After each shot a small valve in a spin coater's resist line draws liquid back into the nozzle, and this part keeps the resist from the valve's air piston while it passes on the movement. On the wet side lies a flat body, 40 mm square, with a central dish 10 mm across and 2 mm deep; on the dry side a cylinder's outer rim, 38 mm inside, holds the two faces 0.8 mm apart, a flush backing disc with a 4.5 mm hole lets a 4 mm nose push 1 mm into the dish, and four M3 screws cross the joint on a 32 mm circle. About 0.04 mL must be drawn back, the joint must hold 0.49 MPa of resist and PGMEA at 20 to 25 °C, and 120 are needed a year.

A stroke of 1 mm is short enough for a flat disc. Between the 4 mm nose and the edge of the 10 mm dish the rubber spans 3 mm, which the stroke stretches to 3.16 mm, or 5%. No moulded fold is needed, so the disc is cut from sheet. The volume it moves is π/3 × 1 × (5² + 5 × 2 + 2²) = 41 mm³, the 0.04 mL asked for.

The material is FFKM, because it must stay elastic in PGMEA, an ester that swells ordinary FKM.

The sheet is 1 mm thick. The cylinder's rim closes to 0.8 mm, so that the disc is squeezed by a fifth and is its own gasket. It is 14 mm across, which leaves a ring 2 mm wide clamped round the dish. Four arms, also 2 mm wide, span 37.4 mm and end 0.3 mm short of the rim, so that they centre the disc as it is laid in. They lie midway between the screws, and no holes are needed.

With a full disc of 37.4 mm, the joint couldn't close that far. Rubber keeps its volume, and a fifth off the 984 mm² clamped round the dish would displace 197 mm³, while the gap inside the rim takes 28 mm³ and four 3.4 mm screw holes 6 mm³. The ring and the arms have only 169 mm² between the faces. They displace 34 mm³, for which the open space between the arms, about 690 mm³, has ample room, and at 2 mm wide the rubber hasn't far to go. The model draws the diaphragm alone.

CAD program (build123d, mm):

```python
"""Suck-back diaphragm."""

from build123d import *

UP = (0, 0, 1)
RIGHT = (1, 0, 0)
BACK = (0, 1, 0)
ORIGIN = (0, 0, 0)

SUCK_DIAPHRAGM_T = 1
STOP_RIM = 1
RIM_ROOM = 0.3
SUCK_D = 40
SUCK_SEAL_D = 14  # leaves a ring 2 mm wide round the dish, which can spread as it is squeezed
SUCK_ARM_W = 2


def facing(at, way, across=None):
    """A place whose z points along way."""
    return Location(Plane(origin=at, x_dir=across or (BACK if abs(way[0]) > 0.9 else RIGHT), z_dir=way))



def boss(d, length, points=(ORIGIN,), way=UP, mode=Mode.ADD):
    with Locations(*[facing(p, way) for p in points]):
        Cylinder(d / 2, length, align=(Align.CENTER, Align.CENTER, Align.MIN), mode=mode)


span = SUCK_D - 2 * (STOP_RIM + RIM_ROOM)

with BuildPart() as p:
    boss(SUCK_SEAL_D, SUCK_DIAPHRAGM_T)
    for w, d in ((span, SUCK_ARM_W), (SUCK_ARM_W, span)):  # the arms centre it inside the rim, and lie between the screws
        Box(w, d, SUCK_DIAPHRAGM_T, align=(Align.CENTER, Align.CENTER, Align.MIN))

result = p.part
```
